Drive axle for one track of a toy rover. 100,000 a year. Positions in mm from the vehicle's middle plane.

- Inner bush: 3.0 bore, 10.3 to 14.3. Outer bush: 4.0 bore, 28.5 to 32.5.
- Output gear between them, from 14.65 to 28.35: a 3.2 square socket as far as 24.35, then a 4.0 round bore.
- Hull wall near 48: a 4.3 hole.
- Plastic drive wheel: 3.84 bore from 65.5 to 73.5, then a lip with a 3.0 bore. It is pushed on from outside until the lip stops.
- End cap: grips a 2.7 pin from 74.8 to 79.8.
- The axle goes in from outside, with wheel and cap on, when gearbox and gear are already in the hull. It must then stay in, yet come out for repair. The opposite axle shares the line, so stop short of 3.
- Load: 36 N on the wheel at 66.5, and 145 mN·m at stall.

Everything has to pass from outside, so the diameters only grow outward as far as the wheel: 2.94 mm in the inner bush, then a 3 mm square, then 3.94 mm through the outer bush, hull and wheel. Each journal has 0.06 mm of play.

The square is the weak spot. The inner bush pushes back with 71 N, 12 mm from the square's outer end, and over its corners (3.3 mm³) that is 260 MPa. Drawn low-carbon steel carries this, and the hull's hole backs the axle as it bends.

The square slides into the gear, which drives it, so nothing is pressed inside the gearbox. The step behind it stops on the socket's floor. At the inner end a 2.3 mm groove takes a standard E-clip, which keeps the axle in and comes off again.

A second shoulder at 73.5 mm stops the wheel's lip, and the 2.7 mm end takes the cap. Heading forms these steps from wire without chips, then zinc plating protects them.

A smooth seat wouldn't drive the wheel for long: at stall, friction alone (0.25) needs a lasting 3 MPa on the seat, and pressed plastic creeps. So the seat has a straight knurl from 66 to 73 mm, 4.1 mm over the crests, rolled before plating. Its 30 crests, 7 mm long and 0.08 mm high over the seat, take the 72 N at stall with 4.3 MPa, where impact polystyrene yields near 20. On a smooth pin the plastic cap's grip would creep likewise, so the pin has such a knurl from 75.5 to 79 mm, 2.85 mm over the crests, which still passes the lip's 3.0 bore. The cap reaches past this knurl, and its plastic closes behind the crests.

The part in CadQuery (millimetres):

```python
"""Half axle."""

import cadquery as cq

AXLE_D, DRIVE_AXLE_D = 3, 4
CAP_PIN_D = 2.7
TRACK_IN, TRACK_WIDTH = 53.5, 26
END_RECESS = 2
END_FACE_Y = TRACK_IN + TRACK_WIDTH
WHEEL_LIP = 1
HUB_CAP_SINK = 3
HUB_CAP_GRIP = 5
END_PLAY = 0.3
END_CAP_Y = END_FACE_Y - END_RECESS + END_PLAY
IDLER_ROD = 2 * (END_CAP_Y - HUB_CAP_SINK + HUB_CAP_GRIP)


def turned(*corners):
    """A body of revolution about Z through (radius, z) corners."""
    return cq.Workplane("XZ").polyline(corners).close().revolve(360, (0, 0, 0), (0, 1, 0))


LEAD_IN = 0.3
FRAME_T = 0.8
CHEEK_Y = 30.5
BRIDGE_Y = 12
BUSH = (AXLE_D, 6, 9, 1.5)
OUTER_BUSH = (DRIVE_AXLE_D, 8, 12, 2)
BUSH_PLAY = 0.06
AXLE_SQUARE = 3
OUTPUT_PILOT = 4
ECLIP_GROOVE = 2.3
ECLIP_SLOT = 0.65
ECLIP_LAND = 2.85  # the axle's tip, in which the groove is rolled
GEAR_Y = BRIDGE_Y + FRAME_T + 0.35  # the inner plate's outer face and 0.35 of end play; OUTPUT_Y adds the inner bush's flange
GEAR_LONG = CHEEK_Y - 0.15 - GEAR_Y
OUTPUT_Y, OUTPUT_LONG = GEAR_Y + BUSH[-1], GEAR_LONG - BUSH[-1] - OUTER_BUSH[-1]
HALF_AXLE_Y = 8
ECLIP_Y = 9.5
WHEEL_KNURL, CAP_KNURL = (4.1, 66, 73, 30), (2.85, 75.5, 79, 20)  # straight, rolled: diameter over the crests, from, to, number of grooves
KNURL_DEEP = 0.18  # from crest to groove; about what the grooves displace stands in the crests


def pin_outline(start, *steps):
    """The (radius, z) corners of a stepped pin with chamfered ends. steps: diameter, end, and the length of the cone that leads into the step."""
    corners = [(0, start), (steps[0][0] / 2 - LEAD_IN, start)]
    for d, end, cone in steps:
        corners += [(d / 2, start + cone), (d / 2, end)]
        start = end
    r, end = corners.pop()
    return corners + [(r, end - LEAD_IN), (r - LEAD_IN, end), (0, end)]


SQUARE_END_Y, WHEEL_SHOULDER_Y = OUTPUT_Y + OUTPUT_LONG - OUTPUT_PILOT, END_FACE_Y - END_RECESS - HUB_CAP_SINK - WHEEL_LIP
HALF_AXLE = pin_outline(
    HALF_AXLE_Y, (ECLIP_LAND, ECLIP_Y + ECLIP_SLOT + 0.1, LEAD_IN), (AXLE_D - BUSH_PLAY, OUTPUT_Y, 0.1), (DRIVE_AXLE_D - BUSH_PLAY, WHEEL_KNURL[1], 1),
    (WHEEL_KNURL[0], WHEEL_KNURL[2], 0), (DRIVE_AXLE_D - BUSH_PLAY, WHEEL_SHOULDER_Y, 0),
    (CAP_PIN_D, CAP_KNURL[1], 0), (CAP_KNURL[0], CAP_KNURL[2], 0), (CAP_PIN_D, IDLER_ROD / 2, 0)
)


def squared(outline, across, start, end):
    """A pin with four flats on part of its length."""
    flats = cq.Workplane("XY", origin=(0, 0, start)).circle(across).rect(across, across).extrude(end - start)
    return turned(*outline).cut(flats)


axle = squared(HALF_AXLE, AXLE_SQUARE, OUTPUT_Y, SQUARE_END_Y)
axle = axle.cut(
    cq.Workplane("XY", origin=(0, 0, ECLIP_Y)).circle(AXLE_D).circle(ECLIP_GROOVE / 2).extrude(ECLIP_SLOT)
)
for crests, start, end, grooves in (WHEEL_KNURL, CAP_KNURL):
    wide = KNURL_DEEP + 0.02  # each groove opens just outside the crests
    groove = cq.Workplane("XY").polyline([(0, 0), (wide, -wide), (wide, wide)]).close().extrude(end - start).val()
    axle = axle.cut(
        cq.Workplane("XY", origin=(0, 0, start))
        .polarArray(crests / 2 - KNURL_DEEP, 0, 360, grooves)
        .eachpoint(lambda loc: groove.moved(loc), True)
    )

result = axle
```
